Two brackets hold a control antenna across the nose of a drone, ahead of the deck and the camera, where it is easily hit. One design should do for both sides.

From the axis of a 5 mm post standing on the deck, 16.2 mm off the craft's centre line:
- The deck's nose ends 9.7 mm ahead.
- The antenna is a straight rod. Its hub is 5.4 mm in diameter and cylindrical to 13.7 mm either side of the centre line.
- A stem, 15 mm wide at its root, points back 9 mm from the rod's axis. Its thin coax needs at least 8 mm more before the deck to make a slack bow.
- Another part grips the same post from 13 mm above the deck.
- The antenna weighs 3.5 g. It must not turn or slide in flight, but should give in a crash.

Annual quantity 6,000. Soft plastics can't be printed here.

An antenna that is easily hit needs a mount that bends and springs back. That is TPU, moulded because it can't be printed.

The bracket is a sleeve on the post and a flat finger, 3 mm thick and 8 mm high, that runs forward to an eye. Stem, bow and deck edge need 9 + 8 + 9.7 = 26.7 mm of reach; 28.3 mm leaves the coax 9.6 mm.

Both holes are 0.3 mm under size: 4.7 mm on the post and 5.1 mm on the hub. The rubbery grip holds 3.5 g without screws or glue. The finger lies 9.9 to 12.9 mm from the centre line, so the eye is on the hub's cylindrical part, 2.4 mm clear of the stem's root.

At 8 mm it stays 5 mm below the next part on the post. It is symmetrical about its mid-height, so the same moulding turned over serves the other side. The end faces lean 1° for release.

The model, in CadQuery:

```python
"""Dipole bracket. The post's axis is z, and z = 0 is at mid-height, 4 mm above the deck. The nose points to -y; the craft's centre line is at x = -16.2."""

from math import atan2, cos, hypot, radians, sin, tan
import cadquery as cq

NOSE_POST = (16.2, -90)
POST_D = 5
DRAFT = 1
CHEEK_X, CHEEK_T, SLEEVE_R, POST_GRIP = 9.9, 3, 4, 0.3
WEB_END = 9
BRACKET_H, BRACKET_REACH = 8, 28.3
DIPOLE_HUB_D = 5.4


def other_end(points):
    return [(x, -y) for x, y in reversed(points)]


def section(*points):
    """An outline in the xz plane, to be extruded along y."""
    return cq.Workplane("XZ").polyline(points).close()


def post_clip(height):
    """The sleeve for the post, on z, webbed to the finger on its -x side. It is the same either way up."""
    inner = CHEEK_X - NOSE_POST[0]
    outer = inner + CHEEK_T
    front = atan2(-WEB_END, outer) + atan2((hypot(outer, WEB_END) ** 2 - SLEEVE_R ** 2) ** 0.5, SLEEVE_R)
    rear = radians(90 - DRAFT)
    a, b = [(SLEEVE_R * cos(t), SLEEVE_R * sin(t)) for t in (front, rear)]
    return (
        cq.Workplane("XY")
        .workplane(offset=-height / 2)
        .moveTo(*a)
        .threePointArc((SLEEVE_R, 0), b)
        .lineTo(inner, b[1] + (b[0] - inner) * tan(radians(DRAFT)))
        .lineTo(inner, -WEB_END)
        .lineTo(outer, -WEB_END)
        .close()
        .extrude(height)
    )


def drafted(height):
    """The room between the two end faces of such a clip, which lean in toward its outer side."""
    inner, outer = CHEEK_X - NOSE_POST[0] + CHEEK_T, SLEEVE_R + 1
    drop = (outer - inner) * tan(radians(DRAFT))
    edge = [(-NOSE_POST[0], height / 2), (inner, height / 2), (outer, height / 2 - drop)]
    return section(*edge, *other_end(edge))


inner = CHEEK_X - NOSE_POST[0]
clip = post_clip(BRACKET_H)
finger = (
    cq.Workplane("YZ")
    .workplane(offset=inner)
    .pushPoints([(-BRACKET_REACH / 2, 0)])
    .slot2D(BRACKET_REACH + BRACKET_H, BRACKET_H)
    .pushPoints([(-BRACKET_REACH, 0)])
    .circle((DIPOLE_HUB_D - POST_GRIP) / 2)
    .extrude(CHEEK_T)
)
post = cq.Workplane("XY").circle((POST_D - POST_GRIP) / 2).extrude(BRACKET_H / 2, both=True)
bracket = (
    clip.union(finger)
    .intersect(drafted(BRACKET_H).extrude(2 * BRACKET_REACH, both=True))
    .cut(post)
)

result = bracket
```
